Near the tip of each fork of a driverless stacker, a photoelectric sensor looks ahead for obstacles. The sensor is an M12 x 1 threaded barrel, 62 mm long, with a lock nut 17 mm across flats. Its axis must cross a point 34.5 mm below the underside of the fork's flat 5 mm steel top plate, and rise forwards by 4.5°. That underside comes down to 80 mm above the floor. Make the holder for it, 400 a year, to survive knocks and vibration without losing the angle.

The angle should come from the part and not from setting it on each truck, so it is put into the bend. The tab is laser-cut from 4 mm S235 and bent once, to 94.5° between its legs. When the foot lies flat under the fork's plate, the other leg leans by 4.5° and the sensor points up by that amount.

- The foot is 26 mm long and is welded to the plate.
- The hanging leg is tapped M12 x 1, so the sensor screws in to its depth and one lock nut holds it.
- The leg ends 10 mm below the hole's centre. That just covers the nut's corners, at 9.8 mm, and leaves about 35 mm to the floor with the fork down.
- The width is 24 mm, and the lower corners are rounded to 8 mm.

The model, in build123d:

```python
"""Tip tab. The origin lies in the mouth of its hole, and y runs back along the sensor."""

import math
from build123d import *

SENSOR_D = 12
FORK_T = 5
TIP_EYE = (-850, -39.5)
TIP_EYE_TILT = 4.5
TIP_TAB_FOOT = 26
TIP_TAB_RIM = 10
PROBE_W = 24
PROBE_T = 4
Y = Vector(0, 1, 0)
Z = Vector(0, 0, 1)
CUT = Mode.SUBTRACT


def span(width, middle=0):
    return middle - width / 2, middle + width / 2


def size(pair):
    return pair[1] - pair[0]


def polar(radius, angle):
    return radius * math.cos(math.radians(angle)), radius * math.sin(math.radians(angle))


def outline(points):
    """A sketch through points (u, v) or (u, v, corner radius)."""
    with BuildSketch() as sketch:
        Polygon(*[p[:2] for p in points], align=None)
        for u, v, radius in (p for p in points if len(p) == 3 and p[2]):
            fillet(sketch.vertices().sort_by_distance((u, v, 0))[0], radius)
    return sketch.sketch


def push(sketch, along, ends, mode=Mode.ADD):
    """Extrudes a sketch between two ends along "x" (it lies in y, z), "y" (x, z), "z" (x, y) or a plane's normal."""
    plane = {"x": Plane.YZ, "y": Plane.XZ, "z": Plane.XY}[along] if isinstance(along, str) else along
    way = Y if isinstance(along, str) and along == "y" else plane.z_dir
    extrude(Pos(way * ends[0]) * (plane * sketch), amount=size(ends), dir=way, mode=mode)


def slab(points, along, ends, mode=Mode.ADD):
    push(outline(points), along, ends, mode)


def rounds(diameter, centres, along, ends, mode=Mode.ADD):
    with BuildSketch() as sketch:
        with Locations(*centres):
            Circle(diameter / 2)
    push(sketch.sketch, along, ends, mode)


def disc(diameter, ends, along="z", mode=Mode.ADD):
    rounds(diameter, [(0, 0)], along, ends, mode)


def folded(path, thickness, radius):
    """The section of a bent sheet: path is one face, and the metal lies to its left."""
    ways = [(Vector(*b) - Vector(*a)).normalized() for a, b in zip(path, path[1:])]
    near, far = [], []
    for point, before, after in zip(path, ways[:1] + ways, ways + ways[-1:]):
        across = Vector(*point) + Z.cross(before + after) * (thickness / (1 + before.dot(after)))
        turn = before.cross(after).Z
        radii = (0, 0) if abs(turn) < 1e-9 else (radius + thickness, radius) if turn > 0 else (radius, radius + thickness)
        near.append((*point, radii[0]))
        far.append((across.X, across.Y, radii[1]))
    return near + far[::-1]


top, (y, z) = (-TIP_EYE[1] - FORK_T) / math.cos(math.radians(TIP_EYE_TILT)), polar(TIP_TAB_FOOT, TIP_EYE_TILT)
with BuildPart() as part:
    slab(folded([(y, top + z), (0, top), (0, -TIP_TAB_RIM)], PROBE_T, PROBE_T), "x", span(PROBE_W))
    fillet(part.edges().filter_by(Axis.Y).group_by(Axis.Z)[0], 8)
    disc(SENSOR_D, (0, PROBE_T), "y", CUT)

result = part.part
```
